- Two wall-mounted plastic enclosures stand side by side or one above the other, with cables passing through a shared opening. This part pulls their frames together and keeps them there.
- A foam seal first holds the mating faces 2 mm apart. They must end up touching, with the foam pressed from 6.5 to 4.5 mm for years.
- The installer pushes the part on from within the opening, over either its front or its back edge. The same part must suit both.
- Measured from the joint plane with the faces touching, each frame's inner face lies 20.9 mm away at the front edge and 21.9 mm at the back edge.
- Room: 5 mm beyond each inner face. Past the back edge there is 7.5 mm before the enclosure's floor; past the front edge, over 20 mm.
- Surroundings: dry, warm, close to mains cables, in a class II enclosure.
- Three go with each enclosure: 60,000 a year.

Closing the joint takes 2 mm of travel against foam, and a wedge gives that with a plain push. The connector is a channel 30 mm long whose two legs straddle both frames.

The edges measure 41.8 and 43.8 mm across when closed, so the slot has two steps. Its mouth is 46.2 mm wide and takes the back edge while that is still 45.8 mm across. The first ramp draws it to 43.8 mm, where a 3 mm land holds it. The front edge starts at 43.8 mm, passes that land, and a second ramp draws it to 41.8 mm.

On the back edge the legs reach about 5.5 mm past it, clear of the floor. They are 4 mm thick at the root, where the foam's push bends them most, and thin to about 1.6 mm at the tips.

Glass-filled polyamide insulates, and it creeps less under a lasting load than the unfilled grade. The slot only widens toward its mouth, so a two-plate injection mould releases it without slides.

The model, in OpenSCAD:

```openscad
// Box connector.

$fn = 96;

WALL = 3;
CLIP_L = 30;
CLIP_SPANS = [41.8, 43.8];  // across two joined flange frames at their front and back edges
CLIP_LAND = 3;
CLIP_RAMP = 2.5;
eps = 0.01;

front = CLIP_SPANS[0] / 2;
back = CLIP_SPANS[1] / 2;
step = CLIP_LAND + CLIP_RAMP;

// A rounded rectangle about the middle, from start to end, narrowing by the draft.
module pad(width, length, start, end, r, draft) {
    height = end - start;
    hull()
        for (x = [-1, 1], y = [-1, 1])
            translate([x * (width / 2 - r), y * (length / 2 - r), start])
                cylinder(h = height, r1 = r, r2 = r - height * tan(draft));
}

// A half outline and its mirror image.
function mirrored(half) = concat(
    [for (i = [len(half) - 1 : -1 : 0]) [-half[i][0], half[i][1]]],
    half
);

module clip() {
    difference() {
        pad(2 * (back + WALL), CLIP_L, -WALL, 2 * step, r = 1, draft = 1);
        rotate([90, 0, 0])
            linear_extrude(height = 2 * CLIP_L, center = true)
                polygon(mirrored([
                    [front - 0.05, 0],
                    [front, CLIP_LAND],
                    [back - 0.05, step],
                    [back, step + CLIP_LAND],
                    [back + 1.2, 2 * step],
                    [back + 1.2, 2 * step + eps]
                ]));
    }
}

clip();
```
